A 1.6 mm signal wire leaves its bobbin on an underwater vehicle and has to reach the tail without touching anything sharp. This part guides it over the open stretch. All positions are along one straight line, forward from the front face of the tail guide. That guide has a socket 16.4 mm in diameter and 40 mm deep, which narrows from 12 to 8 mm beyond its bottom. A 10 mm plate with a 16.8 mm hole gives support from 940 to 950 mm. The part is glued into the socket and free to slide in the plate. The bobbin's nozzle, with an 8 mm throat, ends at 970 mm and must not be touched. Both sides are in sea water, and a hand or rope may push sideways with 100 N at mid-span. Make 25 a year.

Standard 6061-T6 tube does this with two saw cuts, two rounded bore edges and paint. The socket and the plate's hole suit a 16 mm outside diameter. A length of 1,005 mm fills the socket, passes through the plate by 15 mm and stops 5 mm short of the nozzle. The glue in the socket keeps that gap.

The bore is 10 mm. That is wider than the nozzle's 8 mm throat before it and narrower than the 12 mm mouth after it, so the wire meets no edge that faces it. It can still rub on the ends of the bore, which a saw leaves square and burred. Both bore edges are therefore deburred and rounded to 0.5 mm before the tube is painted. That opens the bore's ends to 11 mm, still narrower than the 12 mm mouth.

The 3 mm wall is for the push at mid-span. Over 940 mm, with both ends free to turn, 100 N gives 23.5 N m and 69 MPa, well below the alloy's yield. The tube bends about 9 mm and springs back. The glued socket makes both less.

The part in CadQuery (millimetres):

```python
"""Wire tube, along z, which points forward.

z = 0 is its aft end, at the socket's bottom, 40 mm behind the tail guide's front face.
WIRE_TUBE_XS gives its ends on the vehicle's own scale, where that face lies at -1345.
"""

import cadquery as cq

WIRE_TUBE_D = 16
WIRE_TUBE_WALL = 3
WIRE_TUBE_MOUTH = 0.5  # rounds both edges of the bore, where the wire can rub; deburr them before painting
WIRE_TUBE_XS = (-1385, -380)

r, bore, length = WIRE_TUBE_D / 2, WIRE_TUBE_D / 2 - WIRE_TUBE_WALL, WIRE_TUBE_XS[1] - WIRE_TUBE_XS[0]

tube = (
    cq.Workplane("XY")
    .circle(r)
    .circle(bore)
    .extrude(length)
    .edges("%CIRCLE")
    .edges(cq.selectors.RadiusNthSelector(0))
    .fillet(WIRE_TUBE_MOUTH)
)

result = tube
```
